- Insulating shield between a lithium pack and the solder joints of the circuit board above it.
- Datum: the pack's middle in plan.
- Pack below: 51.5 × 18. Two foam pads, 10 square, sit between it and this part at x = ±19.
- Board above: two metal posts, 2.5 across and 2.2 long, stand down from it at x = ±26.6, y = 0, and are soldered to this part.
- A temperature sensor on the board at (0, 2.9) must sense the pack.
- Beside it: walls at x = ±29.4; screw lugs from y = ±10.2 outward; upright guides at each corner, x 26.6 to 29.2, y 9.0 to 10.2.
- Height free between pack and posts: 2.0, of which the pads need 1.0.
- Load: 140 N upward from the pack in a fall.
- No bare metal toward the pack. 3,000 a year.

It must insulate and also take solder, which points to circuit-board laminate: FR4, 1 thick, routed by the board house. Solder lands lie only on the top face, so nothing conductive faces the pack.

At 57.4 × 19 it overlaps the pack all round and reaches past both posts, with 0.7 to the walls and to the lugs. Square corners would strike the guides, so each is cut off by 3.5.

A 5 mm window lies under the temperature sensor, which would otherwise read the cover and not the pack. The window alone isn't enough: 2.0 + 2.2 = 4.2 of air would still part the board from the pack, so the sensor would mostly read the board it is soldered to, and could let a pack charge that is too cold or too hot. So a soft silicone pad, 4 across and 5 thick, joins sensor and pack through the window. It conducts heat (3 W/m K, over 100 times as well as air) but not current. It is pressed onto the sensor once the cover is soldered on and holds by its own tack. Only its upper face is tacky, so that it doesn't cling to the pack but lifts away with the board. Squeezed by 0.8 to 4.2, it still touches a pack that lies a little low, and it swells to 4.4 across, which leaves 0.3 to the window all round. The board still draws on the sensor somewhat, so before this is made the reading must be compared with the pack's own temperature.

In a fall the pads push up with 70 N each, 7.6 inside the posts. The sheet alone would bend up by about 6 in the middle, so it comes to rest against the board, at most 2.2 above. That bend costs it about 90 MPa against 300 for FR4, but whatever is soldered under the board takes the rest of the push, which needs a drop test. The push presses the posts against the board, but the bending sheet pries at the solder that joins it to them: to hold its ends square takes about 450 N mm a post, and a joint 2.5 across yields at about 100. Expect these joints to crack in such a fall. The cover then still lies caught between pack and posts, but it is loose once the board is lifted, and must be soldered again. So before this is made, the board's posts must move inward to x = ±19, and their lands on the cover with them: straight above the pads they take the push without a lever, and the sheet stays nearly flat. The drop test must then also show that the joints hold. The model below doesn't have this move yet: it draws only the bare cover, without the soft pad, the posts or their lands.

The part in CadQuery (millimetres):

```python
"""Cell cover. It lies between the pack and the solder joints of the board above, with a window under the charger's temperature sensor for the soft pad that joins it to the pack.
Drawn about the pack's middle, z = 0 on its underside; UPPER_TABS, CELL_Y and THERMISTOR_AT are places in the board's own coordinates"""

import cadquery as cq

UPPER_TABS = (-11, 16.2)
CELL_Y = sum(UPPER_TABS) / 2
COVER_L, COVER_W, COVER_T, COVER_CORNER, COVER_WINDOW_D = 57.4, 19, 1, 3.5, 5
THERMISTOR_AT = (0, 5.5)

cover = (
    cq.Workplane("XY")
    .box(COVER_L, COVER_W, COVER_T, centered=(True, True, False))
    .edges("|Z")
    .chamfer(COVER_CORNER)
    .edges("|Z")
    .fillet(1)
    .faces(">Z")
    .workplane(origin=(0, 0, 0))
    .pushPoints([(THERMISTOR_AT[0], THERMISTOR_AT[1] - CELL_Y)])
    .hole(COVER_WINDOW_D)
)

result = cover
```
